- Soft bed for the rim of a removable spin-coater bowl. It also steers spills from the deck into a drain tray below.
- Seat: a flat ledge in the deck, from the 206 mm opening out to the 218 mm wall of the recess. The gasket is glued to it.
- Above: the bowl's rim, 216 mm in outside diameter. Its underside is flat from 205.8 mm outwards and comes to rest 2.1 mm above the ledge.
- Liquid spilt on the deck runs down between rim and recess wall. It must have a path along the ledge and fall through the opening at 210°, measured anticlockwise from the operator's right, seen from above. The tray's drain lies at that angle.
- Three M4 screws at the bowl's hub hold it down; the gasket's push should stay below 100 N.
- Meets photoresist, PGMEA, acetone and isopropanol at 15 to 35 °C.
- One per machine, 300 machines a year.

A closed ring would dam the spills on the ledge, so this one has an opening. The gap of 4° is about 7 mm wide and sits at 210°, on the drain's side.

The outside diameter is 215 mm. Between it and the recess wall remains a channel 1.5 mm wide and 2.1 mm high, which leads liquid round to the gap. The glue keeps the soft ring from drifting into this channel, and its gap at 210°, when the bowl is lifted out. The bore is 206 mm, level with the ledge's edge and just outside the curve under the bowl's rim, so the foam meets only flat metal.

Cellular EPDM foam, 3 mm thick, is squeezed to 2.1 mm, or by 30%. That takes up small errors in height between the bowl's hub and the deck. At about 25 kPa the ring's 2,950 mm² push back with 74 N, light work for three M4 screws.

The ring is laser-cut from sheet, which needs no tool at 300 a year and makes the gap in the same cut.

CAD program (FreeCAD, mm):

```python
"""Bowl gasket."""

import FreeCAD as App
import Part
from FreeCAD import Vector

EDGE = 0.5
OPENING_D = 206
BOWL_RIM_D = 216
BOWL_GASKET_T = 3
BOWL_GASKET_GAP = 4
DRAIN_ANGLE = 210

outside = BOWL_RIM_D - 2 * EDGE
bore = OPENING_D
height = BOWL_GASKET_T
angle = DRAIN_ANGLE
gap = BOWL_GASKET_GAP

# Cross-section, swept around the ring from one side of the gap to the other
section = Part.Face(Part.makePolygon([
    Vector(bore / 2, 0, 0),
    Vector(bore / 2, 0, height),
    Vector(outside / 2, 0, height),
    Vector(outside / 2, 0, 0),
    Vector(bore / 2, 0, 0),
]))
ring = section.revolve(Vector(0, 0, 0), Vector(0, 0, 1), 360 - gap)
ring.rotate(Vector(0, 0, 0), Vector(0, 0, 1), angle + gap / 2)

result = ring
Part.show(result)
```
